- Job: join a toothed wheel to its shaft in a robot's track module.
- Datum: mid-plane of the wheel's web, on the shaft's axis.
- Wheel: web 6 mm thick, bore 30 mm, four 4.5 mm holes on a 40 mm circle. M4 x 12 button-head screws come from the web's far face.
- Shaft: seat of 16.03 mm with a key 5 mm wide and 16 mm long, its top 10 mm from the axis. A collar of 18 mm begins 9 mm from the datum on one side.
- Stationary bearing housings, 36 mm across, begin 10 mm from the datum on both sides.
- Loads: 6 N m of torque, and a tilting moment of 12 N m from side forces on the wheel.
- Splashes and dust. 600 pieces a year.

The hub must centre the wheel, hold it square and fit between two housings only 20 mm apart. I make it 18 mm long, which leaves 1 mm at each end and gives the press fit its full length.

A 29.94 mm pilot centres the wheel. Beside the web stands a flange 50 mm across and 6 mm thick, tapped right through, so that the 12 mm screws end flush with its back. Under 12 N m, tilting about the flange's edge, the worst screw is pulled with about 165 N.

It is turned from 6061-T6 bar, with pilot, flange and bore cut in one chucking so that they run true together. The 16 mm bore is 0.03 mm tight on the shaft. A keyway, broached through to 10.3 mm from the axis, clears the key's top by 0.3 mm. The key alone would press the aluminium with 6,000 / 9 / (11 x 2) = 30 MPa. The keyway lies midway between two screws.

The part in FreeCAD (millimetres):

```python
"""Drive hub."""

import math
import FreeCAD as App
import Part
from FreeCAD import Vector

WEB_T = 6
M4 = 4
EDGE = 0.3
LEAD_IN = 0.5
HUB_D, HUB_PLAY = 30, 0.06
FLANGE_D, FLANGE_T = 50, 6
HUB_PCD, HUB_SCREWS = 40, 4
HUB_HALF = WEB_T / 2 + FLANGE_T
HUB_BORE = 16
KEY = 5
KEY_IN_HUB = 2.3


def circle_of(pcd, count, start=0):
    turns = [math.radians(start + 360 * k / count) for k in range(count)]
    return [(pcd / 2 * math.cos(t), pcd / 2 * math.sin(t)) for t in turns]


HUB_AT = circle_of(HUB_PCD, HUB_SCREWS, 45)


def rims(part, *rings):
    """The circular edges about Z with these (diameter, height)."""
    circles = [e for e in part.Edges if isinstance(e.Curve, Part.Circle)]
    return [e for e in circles for d, z in rings if abs(2 * e.Curve.Radius - d) < 0.005 and (e.Curve.Center - Vector(0, 0, z)).Length < 0.005]


def flanged_hub(half):
    """The pilot and tapped flange that carry a toothed wheel."""
    pilot = Part.makeCylinder((HUB_D - HUB_PLAY) / 2, 2 * half, Vector(0, 0, -half))
    flange = Part.makeCylinder(FLANGE_D / 2, FLANGE_T, Vector(0, 0, -WEB_T / 2 - FLANGE_T))
    hub = pilot.fuse(flange).removeSplitter()
    hub = hub.makeChamfer(LEAD_IN, rims(hub, (HUB_D - HUB_PLAY, half), (FLANGE_D, -WEB_T / 2), (FLANGE_D, -HUB_HALF)))
    holes = [Part.makeCylinder(M4 / 2, 2 * half + 2, Vector(x, y, -half - 1)) for x, y in HUB_AT]
    return hub.cut(holes)


hub = flanged_hub(HUB_HALF)
hub = hub.cut(Part.makeCylinder(HUB_BORE / 2, 2 * HUB_HALF + 2, Vector(0, 0, -HUB_HALF - 1)))
hub = hub.makeChamfer(EDGE, rims(hub, (HUB_BORE, HUB_HALF), (HUB_BORE, -HUB_HALF)))
keyway = Part.makeBox(HUB_BORE / 2 + KEY_IN_HUB, KEY, 2 * HUB_HALF + 2, Vector(0, -KEY / 2, -HUB_HALF - 1))

result = hub.cut(keyway)
Part.show(result)
```
